Rows of small countersunk screws run round the shells of a robot arm. Each row needs something to hide the heads and keep dirt and cleaning water off them.
- The screws sit in a groove round an 82 mm shell. The groove is 80 mm in diameter at its floor and 7 mm wide.
- The heads lie 0.2 mm below the groove's floor.
- A service technician must be able to uncover the heads and cover them again by hand, without tools and without taking the arm apart.
- It has to stay in place when hands and sleeves rub along the arm, and be soft to the touch.
- It is wiped with household cleaners and lives indoors.
- Each arm has three of these rows, so 3,000 a year.

Without a joint or a clasp, the part has to stretch over the shell and close up again in the groove. That calls for an endless ring of moulded silicone, which is soft, springs back after years under light tension and stands up to cleaners.

The bore is moulded at 78.6 mm. On the 80 mm floor it stays stretched by 1.8%, so it lies snug. To pass over the 82 mm shell it needs only 4.3%, which fingers manage easily.

It is 6.9 mm wide, 0.1 mm less than the groove, and the groove's walls keep it from walking sideways. At 1.9 mm thick it stands about 0.9 mm proud of the shell, which gives fingertips something to roll it off by. The two outer edges are chamfered by 0.3 mm so that sleeves don't catch.

The part in OpenSCAD (millimetres):

```openscad
// Large band.

$fn = 360;

GROOVE = 1;
BAND_THICK = 1.2;
BAND_STRETCH = 0.7;

shell = 82;
band = 7;
chamfer = 0.3;

// Its bore is as moulded; it is stretched into its groove.
module band_outline() {
    groove = shell / 2 - GROOVE;
    half = band / 2 - 0.05;
    inner = groove - BAND_STRETCH;
    outer = groove + BAND_THICK;
    polygon([
        [inner, -half],
        [outer - chamfer, -half],
        [outer, -half + chamfer],
        [outer, half - chamfer],
        [outer - chamfer, half],
        [inner, half]
    ]);
}

rotate_extrude() band_outline();
```
